- Purpose: joins a robot's neck joint to the drive that turns its head.
- Datum: centre of the neck's cross; x left, y back, z up.
- Cross: 5 mm pins along x, in bushes 7 mm outside with 1 mm flanges. The cross needs 26 mm between the faces that the flanges touch. Its fixed lugs rise to z 7 and reach out to y ±14.
- Tilt: 20° to each side, 30° back, 20° forward. The fixed base plate lies at z -13.
- Two push rods, up to 400 N each, are screwed with M3 to an eye at y 24, z 14, on faces at x ±6.
- Head drive: its hub, 20 mm across, faces down and ends at z 74.5, with four M2.5 threads on a 14 mm circle and a 2 mm dowel at y 7. The head's post, 41 mm across, turns above z 76.5.
- The head weighs about 1 kg.
- Quantity: 100 a year.

The hub's screws can only come from below, so the column is hollow: a 21 mm bore leads up to a 5 mm floor, wide enough for four M2.5 heads on their 14 mm circle. Above the floor a 1.5 mm recess centres the hub, in a boss 25 mm across that stays 0.5 mm under the turning post.

Below, two cheeks 5.5 mm thick straddle the cross with 26 mm between them. The slot's roof at z 14 leaves the fixed lugs room to tilt. The cheeks end 6.5 mm under the pin. The base plate sets their thickness. At 20° of roll, cheeks 7 mm thick would bring their corners down to z -12.95, only 0.05 mm above the plate, and the bushes' play and the milling tolerance use that up. At 5.5 mm the lowest point stays at z -12.44, 0.56 mm clear, and pitch doesn't change that, since the cheeks' ends are round about the pin. The bushes reach only 4 mm into the cheeks, so they keep their full seat.

The rods' eye stands behind on a gusset, 12 mm wide, with one M3 thread right through for both rods. With all these features on different sides, I mill the column from one 6061 block. A shallow flute runs up its front.

CAD program (CadQuery, mm):

```python
"""Neck column."""

import math
import cadquery as cq

FAR = 400  # a cut that runs right through


def polar(radius, angle):
    return radius * math.cos(math.radians(angle)), radius * math.sin(math.radians(angle))


NECK_Z = 1397
PLAY = 0.05
PRESS = 0.02
BUSH_SEAT = 0.01
LEAD_IN = 0.5  # chamfer at a seat's mouth
CLEAR = {2: 2.2, 2.5: 2.7, 3: 3.4, 4: 4.5, 5: 5.5, 6: 6.6}

# What the column sees of the wrist drive
WRIST_PROUD = 4.5  # height of the output face
WRIST_PILOT = 1.5  # how deep the hub sits in the link
WRIST_HUB = 20
WRIST_OUTS = (4, 2.5, 14)  # count, thread, circle
WRIST_DOWEL = 2

NECK_GAP = 13
NECK_BUSH = (5, 7, 5, 11, 1)
NECK_LUG = (7, 5)
NECK_LEVER = (24, 14)
NECK_LEVER_HALF = 6
NECK_LEVER_END = 4.5
NECK_TOP, NECK_HALF, NECK_BORE, NECK_FLUTE = 71, 16, 21, (12, 34, 38)
NECK_FRONT = [(18.5, -7, 0), (18.5, 5, 6), (27, 13, 3), (24, 24, 20), (24, 48, 30), (29.5, 62, 8), (27, NECK_TOP, 2)]  # the cheeks are thin enough to clear the base plate at full roll
HEAD_Z = 1476


def belt(wheels):
    """A side view round circles (y, z, radius), anticlockwise; a negative radius is a hollow in the outline."""
    headings = [
        math.degrees(math.atan2(b[1] - a[1], b[0] - a[0]) + math.asin((a[2] - b[2]) / math.dist(a[:2], b[:2])))
        for a, b in zip(wheels, wheels[1:] + wheels[:1])
    ]
    path = cq.Workplane("YZ")
    for k, (u, v, radius) in enumerate(wheels):
        sweep = (headings[k] - headings[k - 1]) % 360 - 360 * (radius < 0)
        turn = [polar(radius, headings[k - 1] + sweep * share - 90) for share in (0, 0.5, 1)]
        start, middle, end = [(u + du, v + dv) for du, dv in turn]
        path = path.lineTo(*start) if k else path.moveTo(*start)
        if radius:
            path = path.threePointArc(middle, end)
    return path.close()


def bored(d, depth):
    """A seat with a lead-in, down from the origin."""
    return (
        cq.Workplane("XZ")
        .polyline([(0, 0), (d / 2 + LEAD_IN, 0), (d / 2, -LEAD_IN), (d / 2, -depth), (0, -depth)])
        .close()
        .revolve(360, (0, 0, 0), (0, 1, 0))
    )


face, bridge = HEAD_Z - NECK_Z - WRIST_PROUD, NECK_LEVER[1]
roof = face - 5  # underside of the wall that the screw heads bear on

# Front view, with its corners rounded
right = [(x, z) for x, z, _ in NECK_FRONT]
left = [(-x, z) for x, z in reversed(right)]
column = cq.Workplane("XZ").polyline(right + left).close().extrude(2 * NECK_HALF, both=True)
for x, z, radius in NECK_FRONT:
    if radius:
        for side in (x, -x):
            column = column.edges(cq.selectors.NearestToPointSelector((side, 0, z))).fillet(radius)

# Side view
column = column.intersect(
    belt([
        (0, 0, NECK_LUG[0] - 0.5),
        (NECK_HALF - 6, bridge + 2, 6),
        (NECK_HALF, FAR, 0),
        (-NECK_HALF, FAR, 0),
        (6 - NECK_HALF, bridge + 2, 6),
    ]).extrude(FAR, both=True)
)

# Gap between the lugs
column = column.cut(
    cq.Workplane("XY").box(2 * NECK_GAP, FAR, 60).edges("|Y").fillet(4.5).translate((0, 0, bridge - 30))
)

# Lever
under = [
    (NECK_HALF - 1, bridge, 0),
    (NECK_LEVER[0] - NECK_LEVER_END, bridge, 0),
    (NECK_LEVER[0] - NECK_LEVER_END, bridge - NECK_LEVER_END, 0),
]
column = column.union(
    belt([
        (*NECK_LEVER, NECK_LEVER_END),
        (NECK_HALF + 12, bridge + 20, -12),
        (NECK_HALF - 1, bridge + 30, 0),
        *under,
    ]).extrude(NECK_LEVER_HALF, both=True)
)

# Collar round the drive's hub, bore and flute
column = column.union(
    cq.Workplane("XY", origin=(0, 0, NECK_TOP)).circle((WRIST_HUB + 5) / 2).extrude(face + WRIST_PILOT - NECK_TOP)
)
column = column.cut(cq.Workplane("XY").circle(NECK_BORE / 2).extrude(roof))
column = column.cut(
    cq.Workplane("XZ", origin=(0, 2.5 - NECK_HALF, NECK_FLUTE[2]))
    .rect(*NECK_FLUTE[:2])
    .extrude(NECK_HALF)
    .edges("|Y")
    .fillet(5.5)
)

# The pilot recess, dowel hole and screw holes for the drive's output
count, thread, circle = WRIST_OUTS
column = column.cut(bored(WRIST_HUB + PLAY, WRIST_PILOT).translate((0, 0, face + WRIST_PILOT)))
column = column.cut(bored(WRIST_DOWEL + PRESS, face - roof).translate((0, circle / 2, face)))
column = column.cut(
    cq.Workplane("XY", origin=(0, 0, roof))
    .polarArray(circle / 2, 180 / count, 360, count)
    .circle(CLEAR[thread] / 2)
    .extrude(face - roof)
)

# Bush seats in the lugs, and the lever's pin hole
column = column.cut(cq.Workplane("YZ").circle((NECK_BUSH[1] + BUSH_SEAT) / 2).extrude(FAR / 2, both=True))
column = column.cut(cq.Workplane("YZ").center(*NECK_LEVER).circle(3 / 2).extrude(NECK_LEVER_HALF, both=True))

result = column
```
